Design the core sheet for the rotor of an eight-pole servo motor. Sixty sheets make a 30 mm pack, and two packs sit end to end on the shaft.

- Shaft seat: 22.05 mm diameter, with one keyway 4.97 mm wide whose floor is 10.1 mm from the axis.
- Magnets: eight round each pack, glued on. Their inner faces have 19 mm radius and span 41° each. They must be evenly spaced without a jig.
- The front and rear rows must sit 7.5° apart, to cancel cogging.
- Up to 15 N m passes from magnets to shaft.
- Low inertia is wanted, for fast starts.
- The rim must run true to the bore; the air gap is only 0.5 mm.
- The maker's dies free one piece per stroke, so a second sheet shape means a second die.
- 1.2 million a year.

One die has to serve both magnet rows, and that settles the layout. The key tongue lies 3.75° off a magnet's middle. With the rear pack turned over, the rows come out 7.5° apart.

The sheet is stamped from 0.5 mm electrical steel sold with bonding varnish, so a pack needs no rivets. Bore and rim are cut in one stroke and run true to each other. The 22 mm bore presses onto the shaft with 0.05 mm. The tongue is 4.85 mm wide and stops 0.15 mm above the keyway's floor, so it locates the angle without upsetting the fit.

Eight ribs, 1.2 mm wide and 0.6 mm high, stand on the 38 mm rim. The gap between magnets is 4°, or 1.3 mm, so the ribs space them.

Eight 5.5 mm holes on a 15 mm radius cut the inertia. They lie under the magnets' middles, where the flux parts to both sides and needs the iron least.

CAD program (OpenSCAD, mm):

```openscad
// Rotor lamination.

$fn = 192;

SHEET_T = 0.5;
POLES = 8;
SKEW = 7.5;  // the sheet's key lies half the skew off a pole, and the rear pack is turned over
CORE_D = 38;
CORE_BORE = 22;
CORE_KEY_W = 4.85;
CORE_KEY_R = 10.25;
CORE_HOLE_D = 5.5;
CORE_HOLE_R = 15;  // keep the inertia low
CORE_RIB_W = 1.2;
CORE_RIB_H = 0.6;  // space the magnets


module rounded_rectangle(size, r) {
    offset(r = r) offset(delta = -r) square(size, center = true);
}

module polar(radius, start) {
    for (i = [0 : POLES - 1])
        rotate(start + i * 360 / POLES) translate([radius, 0]) children();
}

module rotor_outline() {
    circle(d = CORE_D);
    polar(CORE_D / 2, 180 / POLES + SKEW / 2)
        rounded_rectangle([2 * CORE_RIB_H, CORE_RIB_W], 0.25);
}

module rotor_bore() {
    difference() {
        circle(d = CORE_BORE);
        translate([CORE_KEY_R + CORE_KEY_W / 2, 0])
            rounded_rectangle([CORE_KEY_W, CORE_KEY_W], 0.25);
    }
}

linear_extrude(SHEET_T)
    difference() {
        rotor_outline();
        rotor_bore();
        polar(CORE_HOLE_R, SKEW / 2) circle(d = CORE_HOLE_D);
    }
```
